We need a threaded point for M12 swivel hoist rings, whose studs are 18 mm long. It is used in two places on a filling machine, and I want one part for both.

- Under the 3 mm top plate of each side frame, below a 13.5 mm hole. The frame weighs up to 80 kg and hangs from this one ring, pulling straight up along the thread.
- Outside each end wall of the product hopper, which is 2 mm stainless without a hole. The empty hopper weighs up to 60 kg and hangs from two rings. Each pulls with 300 N across the thread's axis, 30 mm beyond your outer face.

Both places are hosed down. Four go into each machine, so 240 a year.

Both places want a thread that the thin sheet can't offer, so this is a round boss with a wide foot, welded on. Stainless 304 welds to both sheets and stands the hosing. It is turned from 65 mm bar, tapped and parted off.

The M12 thread runs through all 22 mm. On the hopper the 18 mm stud fits without touching the wall. Under the frame's top plate 15 mm of it still engages, more than one diameter.

The outside is 30 mm, and the foot is 65 mm wide and 5 mm thick, welded all round. Under the top plate the boss is drawn up against the sheet round the 13.5 mm hole, so the weld hardly carries. On the hopper 300 N acts 52 mm from the wall: 15.6 N m. The weld ring of 65 mm with a 2 mm throat sees 2.4 MPa. The 2 mm wall behind it is the softer part. At the edge of a plain 30 mm boss it would bend with 0.955 x 15600 / (15 x 2²), about 250 MPa, and stainless yields at about 220. So the bare wall would be bent for good, with nothing in hand for a jerk of the hoist. At the foot's edge the wall sees 0.955 x 15600 / (32.5 x 2²), about 115 MPa, and should still be watched in a proof lift. The foot itself bends with 0.955 x 15600 / (15 x 5²), about 40 MPa. Under the frame's top plate it leaves 4.5 mm to the side of the column, which the weld needs, so it is no wider.

The outer edge has a 1 mm chamfer. The other face stays sharp and flat for the weld.

The model, in OpenSCAD:

```openscad
// Lifting boss.

$fn = 96;

EYE_M = 12;
EYE_BOSS_D = 30;
EYE_BOSS_L = 22;
EYE_FOOT_D = 65;  // spreads the pull over the hopper's thin wall
EYE_FOOT_T = 5;

rotate_extrude()
    polygon([
        [EYE_M / 2, 0],
        [EYE_FOOT_D / 2, 0],
        [EYE_FOOT_D / 2, EYE_FOOT_T],
        [EYE_BOSS_D / 2, EYE_FOOT_T],
        [EYE_BOSS_D / 2, EYE_BOSS_L - 1],
        [EYE_BOSS_D / 2 - 1, EYE_BOSS_L],
        [EYE_M / 2, EYE_BOSS_L]
    ]);
```
